The link joins the handle's crank to the bail that works a breaker in a motor starter drawer. Measure along its centre line from the bail's pivot, in mm.

- Bail pivot: 10.9 in diameter at 0. Crank pivot: 5.9 in diameter at 191.7. Heads at both leave 2.4 for the link's thickness.
- It passes a slot 3.6 wide near the crank.
- With the handle off and the door open, a pawl 2 thick drops onto its upper edge from above, between 158 and 160, and must bar the way to "on". The handle must still be able to move 8° past off.
- Pushing a welded contact open puts 1.3 kN of compression in the link.
- Greased pivots, dry cabinet, 20,000 a year.

Every feature lies in one plane, so a compound die cuts it in one stroke from 2 mm S355, with 0.4 of side play under the heads. It is tumbled and zinc plated.

The bar is 13 wide, with an 18 mm eye round the 11 mm hole. The pawl's notch is 4.6 long and about 4 deep, which leaves room for the move past off. It leaves 8.9 × 2 = 17.8 mm². There 1.3 kN gives 73 MPa direct and about 100 MPa from the offset, well under 355.

Compression is the harder case. From the eye to about 147 the lower edge is deepened, to 15.5 in all. Even so, π² × 210,000 × 10.3 / 191.7² = 0.58 kN if both ends tilt freely, and four times that, 2.3 kN, if the heads hold them flat. The side play allows some tilt, so this must be proved on samples; thicker sheet, with longer pivots, is the remedy.

The part in FreeCAD (millimetres):

```python
"""Drive link."""

from math import atan2, cos, degrees, dist, radians, sin, sqrt, tan

import FreeCAD as App
import Part
from FreeCAD import Vector

THICK = 2
PLAY = 0.2
POST_Y = 200
BREAKER_AT = (-82, 12, 195)
YOKE_AT = (0, 35)
TOGGLE_SWING = 21
TOGGLE_Y = BREAKER_AT[1] + YOKE_AT[1]
ECCENTRIC_D = 11
LINK_EYE = 18
HANDLE_AT = (-153, 238, 162)
HANDLE_SWING = 100
CRANK_R, DRIVE_LINK_W = 12, 13
CRANK_START = -90 - HANDLE_SWING / 2
BAIL_ARM = CRANK_R * sin(radians(HANDLE_SWING / 2)) / sin(radians(TOGGLE_SWING))
PIVOT_D = 6
GATE_BITE = 4


def polar(radius, angle, centre=(0, 0)):
    return centre[0] + radius * cos(radians(angle)), centre[1] + radius * sin(radians(angle))


def bearing(start, end):
    return degrees(atan2(end[1] - start[1], end[0] - start[0]))


def lean(height, draft):
    return height * tan(radians(draft))


BAIL_AT = (TOGGLE_Y, BREAKER_AT[2])
CRANK_PIN = polar(CRANK_R, CRANK_START, HANDLE_AT[1:])
BAIL_PIN = polar(BAIL_ARM, -90 - TOGGLE_SWING, BAIL_AT)
LINK_ANGLE = bearing(BAIL_PIN, CRANK_PIN)
GATE_YS = POST_Y - 2 * THICK - PLAY, POST_Y - THICK - PLAY
GATE_FLOOR = BAIL_PIN[1] + lean(GATE_YS[0] - BAIL_PIN[0], LINK_ANGLE) + DRIVE_LINK_W / 2 - GATE_BITE  # of the link's notch

length = dist(CRANK_PIN, BAIL_PIN)

# for the handle pawl; it leaves room to reset
notch = Part.makeBox(GATE_YS[1] - GATE_YS[0] + 2.6, 2 * GATE_BITE, THICK, Vector(GATE_YS[0] - 0.8, GATE_FLOOR, 0))
notch = notch.makeFillet(0.6, [e for e in notch.Edges if e.BoundBox.ZLength > THICK / 2])
notch.translate(Vector(-BAIL_PIN[0], -BAIL_PIN[1], 0))
notch.rotate(Vector(0, 0, 0), Vector(0, 0, 1), -LINK_ANGLE)

eye_r, half_w = LINK_EYE / 2, DRIVE_LINK_W / 2

# the deeper lower edge stiffens it against the push toward off
corner = Vector(length - 45, -eye_r, 0)
rib_end = Vector(length - 15, 0, 0)
slope = atan2(rib_end.y - corner.y, rib_end.x - corner.x)
bend_r = 20
tangent = bend_r * tan(slope / 2)
bend_start = corner - Vector(tangent, 0, 0)
bend_mid = bend_start + Vector(bend_r * sin(slope / 2), bend_r * (1 - cos(slope / 2)), 0)
bend_end = corner + Vector(tangent * cos(slope), tangent * sin(slope), 0)

eye_bottom = Vector(0, -eye_r, 0)
eye_top = Vector(sqrt(eye_r**2 - half_w**2), half_w, 0)
rib_meets_bar = Vector(rib_end.x - half_w / tan(slope), -half_w, 0)
bar_bottom = Vector(length, -half_w, 0)
bar_top = Vector(length, half_w, 0)

profile = Part.Wire([
    Part.makeLine(eye_bottom, bend_start),
    Part.Arc(bend_start, bend_mid, bend_end).toShape(),
    Part.makeLine(bend_end, rib_meets_bar),
    Part.makeLine(rib_meets_bar, bar_bottom),
    Part.Arc(bar_bottom, Vector(length + half_w, 0, 0), bar_top).toShape(),
    Part.makeLine(bar_top, eye_top),
    Part.Arc(eye_top, Vector(-eye_r, 0, 0), eye_bottom).toShape(),
])

link = Part.Face(profile).extrude(Vector(0, 0, THICK))
link = link.cut(Part.makeCylinder(ECCENTRIC_D / 2, THICK))
link = link.cut(Part.makeCylinder(PIVOT_D / 2, THICK, Vector(length, 0, 0)))
link = link.cut(notch)

result = link
Part.show(result)
```
